- Carries the load from the hook of a 10 kg dial scale up to two springs, and moves the pointer's rack.
- Datum: pointer axis at mid-depth, no load; x right, z up, in mm.
- Springs: 1.6 wire hooks at x ±32, z −30.
- Hook bracket: 17 wide, M5 screw at z −120.5. Above it a rubber buffer grips the part.
- Guides: a slot 17.6 × 2.6 in a fixed foot, z −87.5 to −85.5, and a fixed 5 mm pin at x −13, z 0, between faces 2.6 apart.
- Travel: 32 down, where it must stop on the foot; 7.5 up.
- Rack pivot: M3 thread at x 8, z −31, rack in front. Its return spring hooks on at x −14, z −19.
- A pinion of 5 mm radius turns at the datum and must stay clear.
- Overload: 156 N at the bracket, 70 N at each spring.
- 30,000 a year, in damp air.

All the interfaces lie in one plane, so a flat 2 mm DC01 blank serves, pierced and collared in a progressive die and chromed.

The lower bar is 17 mm wide and runs in the foot with 0.3 mm a side. At z −53.5 it widens to 30 mm; these shoulders land on the foot after 32 mm. Small round reliefs in their corners let them seat flat.

The crosshead is 78 mm wide, 14 deep at its ends and 22 where it meets the 30 mm part. At that edge it sees 70 × 17 / 161 = 7.4 MPa, so it hardly bends and the reading stays true.

One guide can't keep the bar upright. An arm therefore rises beside the pinion, 2 mm clear of its teeth, with a 5.6 mm slot for the pin. The slot is long enough for both ends of travel. A drawn collar gives the rack's M3 thread 3.3 mm of depth.

The model, in CadQuery:

```python
"""Draw bar."""

import cadquery as cq

PLAY = 0.3  # a side, in the guides
M3 = 3
M5_CLEAR = 5.3
RACK_PIVOT = (8, -31)
PIN_D = 5
BAR_W, BAR_T, BAR_END = 17, 2, -129.5
CROSSHEAD = (39, -24, -38)  # half width, top, bottom
OVER_ZERO, OVERLOAD = 1.5, 32  # travel until the buffer meets the frame's foot from below, and the shoulders from above
SHOULDER_W, RELIEF_R = 30, 1
GUIDE_X = -13
ARM_W = 12
BUFFER_STROKE = 6  # it gives this much when 10 kg come off at once, and spares the teeth
FRAME_T, COLLAR_H = 2, 1.3  # drawn collars carry the M3 threads
FRAME_BOTTOM = -87.5
SPRING_X = 32
SPRING_HOLE = 4
SPRING_HOLE_Z = -30
PULL_X, PULL_Z, PULL_HOLE = (-14, 7.5), -19, 2
BRACKET_SCREW_Z = -120.5


def rounded(corners):
    """A plate of the bar's thickness from corners given as (x, z, radius)."""
    plate = cq.Workplane("XZ").polyline([c[:2] for c in corners]).close().extrude(BAR_T / 2, both=True)
    for x, z, radius in corners:
        if radius:
            plate = plate.edges("|Y").edges(cq.selectors.NearestToPointSelector((x, 0, z))).fillet(radius)
    return plate


def mirrored(half):
    """The whole of an outline whose right half is given."""
    return half + [(-x, *rest) for x, *rest in reversed(half) if x]


half, top, bottom = CROSSHEAD
shoulder, left, right, neck = FRAME_BOTTOM + FRAME_T + OVERLOAD, GUIDE_X - ARM_W / 2, GUIDE_X + ARM_W / 2, PULL_X[0] + 3.5
low, high = -OVER_ZERO - BUFFER_STROKE - 1, OVERLOAD + 1  # the ends of the guide slot
outline = mirrored([(half, top, 4), (half, bottom, 4), (SHOULDER_W / 2, bottom - 8, 6), (SHOULDER_W / 2, shoulder, 1),
                    (BAR_W / 2, shoulder, 0), (BAR_W / 2, BAR_END, 3)])
outline += [(left, top, 2), (left, high + ARM_W / 2, 5), (right, high + ARM_W / 2, 5), (right, low - 2, 3), (neck, low - 6, 3), (neck, top, 2)]
bar = rounded(outline)

for x in (-BAR_W / 2 - RELIEF_R, BAR_W / 2 + RELIEF_R):
    relief = (
        cq.Workplane("XZ")
        .moveTo(x - RELIEF_R, shoulder)
        .threePointArc((x, shoulder + RELIEF_R), (x + RELIEF_R, shoulder))
        .close()
        .extrude(BAR_T, both=True)
    )
    bar = bar.cut(relief)

guide = (
    cq.Workplane("XZ")
    .center(GUIDE_X, (low + high) / 2)
    .slot2D(high - low + PIN_D + 2 * PLAY, PIN_D + 2 * PLAY, 90)
    .extrude(BAR_T, both=True)
)
bar = bar.cut(guide)

for at, d in [((-SPRING_X, SPRING_HOLE_Z), SPRING_HOLE), ((SPRING_X, SPRING_HOLE_Z), SPRING_HOLE),
              ((PULL_X[0], PULL_Z), PULL_HOLE), ((0, BRACKET_SCREW_Z), M5_CLEAR)]:
    bar = bar.cut(cq.Workplane("XZ").center(*at).circle(d / 2).extrude(BAR_T, both=True))

collar = (
    cq.Workplane("XZ", origin=(0, -BAR_T / 2, 0))
    .center(*RACK_PIVOT)
    .circle((M3 + BAR_T) / 2)
    .extrude(-(BAR_T + COLLAR_H))
)
thread = cq.Workplane("XZ").center(*RACK_PIVOT).circle(M3 / 2).extrude(BAR_T + COLLAR_H, both=True)

result = bar.union(collar).cut(thread)
```
